Two roller switches tell a drive that its carriage has run past either end of its stroke, and one flag under the carriage must trip both. Take the datum on the carriage's underside at the flag's middle; M5 threads are at x = ±97. At each end of the stroke, that end's switch has its roller centre 58 mm from the datum along x, not yet pressed. The roller is 12 mm across and 5 wide, and its free top is 18 mm below the underside.

Past that point the roller must soon be pressed by 4 mm, never more than 6, and stay pressed through 83 mm of overrun at up to 1 m/s. Fixed sheet metal stands 42 mm below the underside. The flag works indoors near oil; 40 a year.

The overrun sets the length of the flag's flat. A 2 mm DC01 strip is laser cut and folded so that its middle hangs with its lower face 22 mm down, which presses the roller by 4 mm.

The flat is 90 mm long, so its edge reaches the roller's centre 13 mm after the stroke's end. At 83 mm of overrun the roller still has 20 mm of flat left, and the switch can't close again. A 30 degree ramp at each end presses the roller down gradually; it first touches about 4 mm past the stroke. The shape is symmetrical, so it serves both switches.

Width is 20 mm, which leaves the 5 mm roller 7.5 mm of sideways error each way. Total length is 216 mm, with a 5.5 mm hole in each end tab. The strip is zinc plated, as the roller would rub through paint.

The model, in CadQuery:

```python
"""Switch flag. A cam strip with a ramp at each end. Origin: on the carriage's underside."""

import math
import cadquery as cq

CLEAR = {4: 4.5, 5: 5.5, 6: 6.6, 8: 9, 10: 11, 12: 13.5, 16: 18, 20: 22}
SHEET = 2
FLAG_W = 20
FLAG_FLAT = 90
FLAG_DROP = 22
FLAG_RAMP = 30
FLAG_L = 216
FLAG_SCREW_X = 97
SIDES = (1, -1)

low, knee = SHEET - FLAG_DROP, FLAG_FLAT / 2
root = knee - low / math.tan(math.radians(FLAG_RAMP))
mitre = SHEET * math.tan(math.radians(FLAG_RAMP / 2))
line = [(FLAG_L / 2, 0), (root, 0), (knee, low), (-knee, low), (-root, 0), (-FLAG_L / 2, 0)]
back = [
    (FLAG_L / 2, -SHEET),
    (root + mitre, -SHEET),
    (knee + mitre, low - SHEET),
    (-knee - mitre, low - SHEET),
    (-root - mitre, -SHEET),
    (-FLAG_L / 2, -SHEET),
]

flag = (
    cq.Workplane("XZ")
    .polyline(line + back[::-1])
    .close()
    .extrude(FLAG_W / 2, both=True)
)

# Inside of each bend, then the outside
flag = flag.edges("|Y exc (<X or >X or <Z or >Z)").fillet(SHEET)
flag = flag.edges("(|Y and (<Z or >Z)) exc (<X or >X)").fillet(SHEET + SHEET)

flag = (
    flag.copyWorkplane(cq.Workplane("XY"))
    .pushPoints([(s * FLAG_SCREW_X, 0) for s in SIDES])
    .hole(CLEAR[5], SHEET)
)

result = flag
```
